Two of these blades make a drone rotor that turns anticlockwise seen from above and lifts 176 N at 2970 rpm, with bursts to 4400. Each swings on a 10 mm bush whose axis is 40 mm from the shaft, between friction washers 27 mm across and 12 mm apart, so that it folds along the arm. A 4 mm aluminium plate round the bush, supplied for embedding, takes the centrifugal pull of some 3.2 kN. The next rotor leaves room up to 600 mm from the shaft. Blades meet rain, sun, chemicals and the odd twig; 8000 of this hand are needed yearly.

Eight thousand a year of a twisted shape with an embedded plate suits injection moulding. PA6-GF30 is tough against twigs, and a gate at the root lays the fibres along the blade, where the pull is.

The blade is 486 mm from bush to tip, which makes a 1052 mm rotor. The chord is widest, 88 mm (84 seen from above), at 135 mm from the bush and falls to 24 at the tip. Pitch goes from 17° down to 6°, as the air meets the faster tip at a flatter angle.

The root is a solid eye, 30 mm wide and 12 thick, to fill the space between the washers. Its hole is 13 mm, so the nylon stays clear of the bush and the plate alone bears on it. Next to the root, 42 mm from the bush, about 180 mm² of nylon carries 3.2 kN: 18 MPa. In bursts to 4400 rpm the pull rises to 7 kN, and the stress to 39 MPa.

The blade stays 6 mm thick to 193 mm, for stiffness in twist. Even so I estimate flutter from 3900 rpm, below the 4400 reached, so the blade as drawn isn't fit for full bursts. All its sections must become 1.2 times as thick: that makes it 1.2³ = 1.7 times as stiff in twist and moves flutter to some 3900 × √1.7 = 5100 rpm. Pull and root section grow about alike, so the stress stays. This must be tested; until then the speed controllers must hold the rotor to 3400 rpm.

CAD program (build123d, mm):

```python
"""Anticlockwise blade. The origin is on the bush's axis, 40 mm from the shaft, at half the root's thickness; x runs to the tip, y to the leading edge, z up."""

import functools
import math
from collections import namedtuple
from build123d import *

DRAFT = 1
PROP_D = 1052
BLADE_X = 40
BLADE_EYE = 30
BLADE_ROOT_T = 12
BUSH_D = 10
BLADE_LENGTH = PROP_D / 2 - BLADE_X
BLADE = [(17, 9, -20, 7, 5), (53, 16, -36, 14, 6), (88, 24, -50, 17, 6), (135, 29, -55, 17, 6), (193, 26, -48, 14, 6), (262, 17, -37, 11, 5.8),
         (338, 9, -29, 8.5, 5.2), (406, 5, -25, 7, 4), (452, 3.8, -22.7, 6.4, 2.8), (BLADE_LENGTH, 3, -21, 6, 2.2)]       # warm and moist, still too thin against flutter at full throttle: must become 1.2 times as thick, and be tested
EYE_T, EYE_SKIN, EYE_KEYS, EYE_PIN, EYE_KEY_D, EYE_MOUTH = 4, 3, [(13.5, -5), (13.5, 5)], (26, 0), 5, 13       # the plate in each blade's root
AEROFOIL = [(0, 0.5, 0), (0.2, 1.55, 0.9), (0.6, 0.72, 1.7), (1, 0, 0)]       # behind the nose: share of the chord, of the thickness and of the camber
BLADE_NOSE, BLADE_TAIL = 0.3, 1       # the rounded nose's length, as a share of the thickness; the trailing edge's thickness
BLADE_TONGUE = 43
BLADE_CAMBER = 0.035
PITCH = {3: 0.5, 4: 0.7, 6: 1}
sin, cos, tan = (lambda a, f=f: f(math.radians(a)) for f in (math.sin, math.cos, math.tan))
HERE = Location()
ALONG_Y = Location(Plane.XZ)


def point(place, *xyz):
    return (place * Pos(*xyz)).position


def way(place, *xyz):
    return (point(place, *xyz) - place.position).normalized()


def outline(corners, inset=0):
    """The sketch of an outline, moved in by inset."""
    spots = [Vector(c[0], c[1]) for c in corners]
    hand = math.copysign(1, sum(p.cross(q).Z for p, q in zip(spots, spots[1:] + spots[:1])))
    runs = []
    for corner, before, p, after in zip(corners, spots[-1:] + spots[:-1], spots, spots[1:] + spots[:1]):
        a, b = (p - before).normalized(), (after - p).normalized()
        p += Vector(-a.Y - b.Y, a.X + b.X) * (hand * inset / (1 + a.dot(b)))
        if len(corner) < 3 or not corner[2]:
            runs.append([p])
            continue
        r, half = max(corner[2] - math.copysign(1, a.cross(b).Z * hand) * inset, 0.3), a.get_angle(b) / 2
        runs.append([p - a * r * tan(half), p + (b - a).normalized() * r * (1 / cos(half) - 1), p + b * r * tan(half)])
    edges = []
    for run, following in zip(runs, runs[1:] + runs[:1]):
        edges += [Edge.make_three_point_arc(*run)] if len(run) == 3 else []
        edges += [Edge.make_line(run[-1], following[0])] if (following[0] - run[-1]).length > 1e-6 else []
    return Face(Wire(edges))


def pad(corners, z0, z1, draft=DRAFT, at=HERE, inset=0, lean=0, mode=Mode.ADD):
    """An outline at z0, raised or sunk to z1; it narrows by the draft, and may lean toward y."""
    foot = at * Pos(0, 0, z0) * outline(corners, inset)
    if not draft and not lean:
        return extrude(foot, z1 - z0, dir=way(at, 0, 0, 1), mode=mode)
    return loft([foot, at * Pos(0, (z1 - z0) * tan(lean), z1) * outline(corners, inset + abs(z1 - z0) * tan(draft))], ruled=True, mode=mode)


def twin_pad(corners, z, draft=DRAFT, at=HERE, inset=0, mode=Mode.ADD):
    """An outline on a parting at z = 0, raised by z to both sides."""
    return loft([at * Pos(0, 0, h) * outline(corners, inset + abs(h) * tan(draft)) for h in (-z, 0, z)], ruled=True, mode=mode)


def turned(profile, at=HERE, mode=Mode.ADD):
    """A profile of (radius, z) revolved about z."""
    return revolve(at * ALONG_Y * outline(profile), Axis(at.position, way(at, 0, 0, 1)), mode=mode)


def peg(d, z0, z1, draft=0, at=HERE, mode=Mode.ADD):
    return turned([(0, z0), (d / 2, z0), (d / 2 - abs(z1 - z0) * tan(draft), z1), (0, z1)], at, mode)


CUT = Mode.SUBTRACT
ASIDE = Mode.PRIVATE
Drilling = namedtuple("Drilling", "at along d depth thread reamed sink", defaults=[0])


def drilled(place, d, depth, reamed=False):
    """A hole that starts at place and runs down its -z."""
    return Drilling(place.position, way(place, 0, 0, -1), d, depth, 0, reamed)


def drill(holes):
    tools = []
    for hole in holes:
        r, core = hole.d / 2, (hole.d - (PITCH[hole.d] if hole.thread else 0)) / 2
        step = [(r, hole.thread), (core, hole.thread)] if 0 < hole.thread < hole.depth else []
        core = core if step else r
        mouth = [(hole.sink / 2, -1), (hole.sink / 2, 0), (r, hole.sink / 2 - r)] if hole.sink else [(r, -1)]
        profile = [(0, -1), *mouth, *step, (core, hole.depth), (0, hole.depth + core * tan(31))]
        tools.append(turned(profile, Location(Plane(hole.at, z_dir=hole.along)), ASIDE))
    add(tools, mode=CUT)


def blade_line(row, side):
    """Control points of the upper (1) or lower (-1) face of a blade row, or of its camber line (0), from the nose back."""
    x, lead, trail, angle, thick = row
    spots, start = [], lead - BLADE_NOSE * thick
    for t, fat, arch in AEROFOIL:
        y = start + (trail - start) * t
        spots.append(Vector(x, y, y * tan(angle) + BLADE_CAMBER * (lead - trail) * (arch - 0.8) + side * (thick * fat or BLADE_TAIL) / 2))
    return spots


def blade_nose(row, side):
    """Where that line, drawn on, steers the nose's curve."""
    first, second = blade_line(row, side)[:2]
    return first + (first - second) * (4 / 3 * BLADE_NOSE * row[4] / (first.Y - second.Y))


def blade_section(row):
    upper, lower = blade_line(row, 1), blade_line(row, -1)
    nose = Edge.make_bezier(lower[0], blade_nose(row, -1), blade_nose(row, 1), upper[0])
    return Face(Wire([Edge.make_bezier(*upper), Edge.make_line(upper[-1], lower[-1]), Edge.make_bezier(*lower), nose]))


BLADE_ROOT = [(-BLADE_EYE / 2, -BLADE_EYE / 2, BLADE_EYE / 2 - 1.6), (22, -BLADE_EYE / 2, 24), (BLADE_TONGUE + 5, 0, 6), (22, BLADE_EYE / 2, 24), (-BLADE_EYE / 2, BLADE_EYE / 2, BLADE_EYE / 2 - 1.6)]
EYE_HALF = BLADE_EYE / 2 - EYE_SKIN
EYE_PLATE = [(-EYE_HALF, -EYE_HALF, EYE_HALF - 1.6), (21, -EYE_HALF, 20), (BLADE_TONGUE - 1, 0, 3), (21, EYE_HALF, 20), (-EYE_HALF, EYE_HALF, EYE_HALF - 1.6)]


def eye_holes():
    return [drilled(Pos(0, 0, EYE_T / 2), BUSH_D, EYE_T, True)]


@functools.cache
def make_blade_eye():
    """Moulded into the root. It takes the blade's pull (3.2 kN in hover, 7 at 4400 rpm) off the bush and hands it to the nylon over its back edge and two keys; a pin of the mould stands in its third hole"""
    with BuildPart() as eye:
        pad(EYE_PLATE, -EYE_T / 2, EYE_T / 2, 0)
        add([peg(EYE_KEY_D, -EYE_T / 2, EYE_T / 2, at=Pos(x, y), mode=ASIDE) for x, y in (*EYE_KEYS, EYE_PIN)], mode=CUT)
        drill(eye_holes())
    return eye.part


@functools.cache
def make_blade(hand):
    """Anticlockwise (1) or clockwise (-1)."""
    half, r = BLADE_ROOT_T / 2, EYE_MOUTH / 2
    with BuildPart() as blade:
        loft([blade_section(row) for row in BLADE])
        twin_pad(BLADE_ROOT, half)
        add(make_blade_eye(), mode=CUT)
        turned([(0, -half), (r + 0.1, -half), (r, 0), (r + 0.1, half), (0, half)], mode=CUT)
        peg(EYE_KEY_D, EYE_T / 2, -half - 2, 0, Pos(*EYE_PIN), CUT)
        if hand < 0:
            mirror(about=Plane.XZ, mode=Mode.REPLACE)
    return blade.part


result = make_blade(1)
```
